- Fixed anchor for the screw that tensions a drive belt: an M5 screw hangs from it and draws the engine's mount upward.
- It sits on the rear face of an upright aluminium plate 4.76 mm thick. The plate has two 4.5 mm holes, 30 mm apart on a level line, for screws from the front.
- The draw screw stands upright, midway between them and 6.35 mm behind the plate.
- The mount's top edge lies 10.35 mm below the line of those holes and needs 2 mm of free travel upward. It has an M5 thread 12 mm deep.
- Each of the belt's two runs is to pull 350 N. Once the belt is tight, other screws hold the mount.

The two runs pull 700 N together, and only while the belt is being set. A plain piece of 12.7 mm square bar in 6061, sawn 44 mm long, is enough, and its only work is drilling and tapping in a jig.

The bar's size comes from the draw screw. With its axis 6.35 mm behind the plate, the hole falls in the middle of the bar. It is a 5.5 mm clearance hole, so turning the screw pulls the mount up and doesn't bind in the block.

Two M4 threads run right through, 15 mm to each side, and take the screws from the front. Each carries 350 N across it, about 45 MPa in the thread's core. The pull also tips the block about its edge, with a lever as long as half its height, which adds about 350 N of tension a screw. More than 10 mm of metal stays between each thread and the middle hole.

The part in build123d (millimetres):

```python
"""Tension block. Its screw draws the engine's mount up, until each run of the belt pulls 350 N.
The origin is the block's centre: the plate's rear face is x = -BAR / 2, and z is up."""

from build123d import *

CLEAR = {3: 3.4, 4: 4.5, 5: 5.5, 6: 6.6, 8: 8.4}
APEX_Z = 577
BAR = 12.7
ENGINE_Z = APEX_Z + 111
BELT_ADJUST = 2
BELL_FLANGE = (90, 13)
BLOCK_L, BLOCK_SCREW, BLOCK_Z = 44, 15, ENGINE_Z + BELL_FLANGE[0] / 2 + 2 * BELT_ADJUST + BAR / 2  # the tension block
X = Vector(1, 0, 0)
Z = Vector(0, 0, 1)
TOP = (Align.CENTER, Align.CENTER, Align.MAX)


def drill(spots, axis, d, depth, lead=0.0):
    """Holes that go in against axis from those spots."""
    with Locations(*[Plane(Vector(p), z_dir=axis) for p in spots]):
        Cylinder(d / 2, depth, align=TOP, mode=Mode.SUBTRACT)
        if lead:
            Cone(d / 2, d / 2 + lead, lead, align=TOP, mode=Mode.SUBTRACT)


def block_screws():
    return [(s * BLOCK_SCREW, BLOCK_Z) for s in (-1, 1)]


with BuildPart() as block:
    Box(BAR, BLOCK_L, BAR)
    drill([(BAR / 2, y, 0) for y, _ in block_screws()], X, 4, BAR)
    drill([(0, 0, BAR / 2)], Z, CLEAR[5], BAR)

result = block.part
```
